In a robot's slewing gearbox, this tube leads a 17 mm cable harness up the slew axis and keeps the gear oil away from it; the harness plugs are fed through one by one and need a clear way of 40 mm. Heights count from the lower mouth of the turret's 60 mm bore, which holds the tube and ends 14 mm above: a fixed lip seal for a 60 mm shaft lies 36 to 44 mm below, a fixed gear with a 64 mm bore surrounds the tube from 44 to 89 mm below, and the base's ceiling ends 129 mm below, under which a cable bracket must hang from the tube and turn clear of ten screw heads, which stand 6 mm out of that ceiling on a 56 mm radius. The tube turns with the turret by ±170° at up to 120°/s, and 1,200 are needed a year.

One outside diameter does both jobs. At 60.06 mm the tube is a press fit in the turret's bore and a running track for the lip seal, so both are ground on the same surface. It leaves just under 2 mm all round inside the fixed gear.

The seal goes on over the tube's lower end. The chamfer there takes 1 mm off the diameter, where a 60 mm seal wants about 4 mm, so on the bare edge the lip could catch and be cut. A cone that deep would leave a radius of 28 mm at the end face and break into the bracket's threads, which reach 28.5 mm. So a fitting cone is part of the tube's tooling: it caps the lower end while the seal is slid on, and widens from 56 to 61 mm, which still passes the gear's bore.

C45 tube is the stock, since it needs little boring, and a steel track suits a seal lip once it is hard. As supplied, the tube is softer than the 45 HRC usual for such a track, and the lip would wear a groove in it. So the band from 30 to 50 mm below the mouth of the turret's bore is induction-hardened to at least 45 HRC between turning and grinding. After grinding the tube stays bare.

The bore is 44 mm, which passes the plugs and leaves an 8 mm wall. That wall is needed at the lower end, where two M5 threads for the bracket sit in its middle, on a 26 mm radius, with 1.5 mm of steel on either side.

The tube is 152 mm long. It ends flush with the top of the turret's bore and reaches 9 mm below the base's ceiling, so the bracket can be screwed on from beneath and passes the screw heads there by 3 mm.

CAD program (build123d, mm):

```python
"""Cable sleeve. z points up, and the lower mouth of the turret's bore lies at z = 246."""

import math
from collections import namedtuple
from build123d import *

DRAFT = 2
LEAD_IN = 0.5
PRESS = 0.03
PITCH = {3: 0.5, 4: 0.7, 5: 0.8, 6: 1, 8: 1.25, 10: 1.5, 12: 1.75, 16: 2}


def polar(radius, angle, about=(0, 0)):
    return (about[0] + radius * math.cos(math.radians(angle)), about[1] + radius * math.sin(math.radians(angle)))


def inset(discs, by):
    return [(x, y, r - by) for x, y, r in discs]


SLEEVE_FOOT, SLEEVE_TOP, SLEEVE_BORE = 108, 260, 44
BRACKET_BOLTS = [polar(26, a) for a in (-60, -120)]


def tangents(discs):
    """The arcs of a band stretched round discs (x, y, r): x, y, r, first and last angle."""
    outmost = [max(discs, key=lambda d: d[0] * math.cos(a) + d[1] * math.sin(a) + d[2]) for a in (math.radians(k / 2 + 0.2) for k in range(720))]
    rim = [d for k, d in enumerate(outmost) if d != outmost[k - 1]]
    turns = [math.degrees(math.atan2(b[1] - a[1], b[0] - a[0]) - math.acos((a[2] - b[2]) / math.dist(a[:2], b[:2]))) for a, b in zip(rim, rim[1:] + rim[:1])]
    return [(*d, turns[k - 1], turns[k - 1] + (turns[k] - turns[k - 1]) % 360) for k, d in enumerate(rim)]


def band(discs, z=0):
    """That band as a wire at height z."""
    if len(discs) == 1:
        return Wire.make_circle(discs[0][2], Plane((*discs[0][:2], z)))
    arcs = [[(*polar(r, a, (x, y)), z) for a in (a0, (a0 + a1) / 2, a1)] for x, y, r, a0, a1 in tangents(discs)]
    return Wire([e for arc, after in zip(arcs, arcs[1:] + arcs[:1]) for e in (Edge.make_three_point_arc(*arc), Edge.make_line(arc[2], after[0]))])


def pad(plane, discs, foot, top, edge=0, draft=DRAFT):
    """A boss on the band round the discs, drafted from foot to top, its top edge rounded."""
    if draft:
        solid = Solid.make_loft([band(discs, foot), band(inset(discs, abs(top - foot) * math.tan(math.radians(draft))), top)], ruled=True)
    else:
        solid = Solid.extrude(Face(band(discs, foot)), (0, 0, top - foot))
    if edge:
        solid = solid.fillet(edge, solid.edges().filter_by_position(Axis.Z, top - 0.01, top + 0.01))
    return plane * solid


def spun(points, edge=0):
    """A solid of revolution about z through (radius, z); edge rounds the corners that are off the axis."""
    face = Face(Wire.make_polygon([(r, 0, z) for r, z in points]))
    if edge:
        face = face.fillet_2d(edge, [v for v in face.vertices() if v.X > 0])
    return Solid.revolve(face, 360, Axis.Z)


Cut = namedtuple("Cut", "kind name plane spots d top floor cored through pitch", defaults=(0, False, 0))


def tapped(name, plane, spots, d, top, floor, through=False, pitch=0):
    return Cut("tap", name, plane, spots, d, top, floor, 0, through, pitch or PITCH[d])


def cut_section(cut):
    """Radius and depth along the wall of a round feature."""
    r, deep, point = cut.d / 2, abs(cut.top - cut.floor), math.tan(math.radians(20))
    if cut.kind == "tap":
        core, deep = r - cut.pitch / 2, deep + 2 * cut.pitch * cut.through
        spare = (0.5 if cut.through else 2) * cut.pitch
        return [(r, 0), (r, deep), (core, deep), (core, deep + spare), (0, deep + spare + core * point)]
    if cut.kind == "ream" and not cut.through:
        return [(r, 0), (r, deep), (r - 0.1, deep), (r - 0.1, deep + 1), (0, deep + 1 + (r - 0.1) * point)]
    if cut.kind == "seat":
        return [(r + LEAD_IN, 0), (r, LEAD_IN), (r, deep), (0, deep)]
    if cut.kind == "lead":
        return [(r + LEAD_IN, 0), (r, LEAD_IN), (0, LEAD_IN)]
    return [(r, 0), (r, deep), (0, deep + r * point * (cut.kind in ("drill", "ream")))]


def cut_solids(cut):
    if cut.kind in ("face", "pocket", "slit"):
        return [pad(cut.plane, cut.spots, cut.floor, cut.top, draft=0)]
    if cut.kind == "spigot":  # a ring round a pilot
        return [cut.plane * spun([(cut.cored / 2, cut.top), (cut.cored / 2, cut.floor), (cut.d / 2, cut.floor), (cut.d / 2, cut.top)])]
    way = math.copysign(1, cut.floor - cut.top)
    tool = spun([(0, cut.top), *((r, cut.top + way * z) for r, z in cut_section(cut))])
    return [cut.plane * Pos(*spot) * tool for spot in cut.spots]


def machine(cuts):
    for cut in cuts:
        add(cut_solids(cut), mode=Mode.SUBTRACT)


Turned = namedtuple("Turned", "start outside inside threads", defaults=((), ()))


def contour(start, steps, way):
    """(radius, z) along the outside (way 1) or the bore (way -1), with its outer corners chamfered."""
    points = [(steps[0][0] / 2 - 9 * way, start)]
    for step in steps:
        points += [(step[0] / 2, points[-1][1]), (step[-2] / 2, step[-1])]
    points = [p for k, p in enumerate(points) if p != points[k - 1]] + [(points[-1][0] - 9 * way, points[-1][1])]
    out = []
    for a, (r, z), b in zip(points, points[1:], points[2:]):
        if r and a[1] == z and b[0] == r and way * (r - a[0]) > 0.9:
            out += [(r - way * LEAD_IN, z), (r, z + LEAD_IN)]
        elif r and b[1] == z and a[0] == r and way * (r - b[0]) > 0.9:
            out += [(r, z - LEAD_IN), (r - way * LEAD_IN, z)]
        else:
            out.append((r, z))
    return [p for k, p in enumerate(out) if p != out[k - 1]]


def turn(piece):
    inside = contour(piece.start, piece.inside, -1) if piece.inside else [(0, piece.start), (0, piece.outside[-1][-1])]
    add(spun(contour(piece.start, piece.outside, 1) + inside[::-1]))


XY = Plane.XY
# Induction-hardened to at least 45 HRC from z = 196 to 216, under the lip seal, and then ground; the seal goes on over a fitting cone
SLEEVE = Turned(SLEEVE_FOOT, [(60 + 2 * PRESS, SLEEVE_TOP)], [(SLEEVE_BORE, SLEEVE_TOP)])
SLEEVE_CUTS = [tapped("bracket screws", XY, BRACKET_BOLTS, 5, SLEEVE_FOOT, SLEEVE_FOOT + 9)]
piece = SLEEVE
cuts = SLEEVE_CUTS

with BuildPart() as part:
    turn(piece)
    machine(cuts)

result = part.part
```
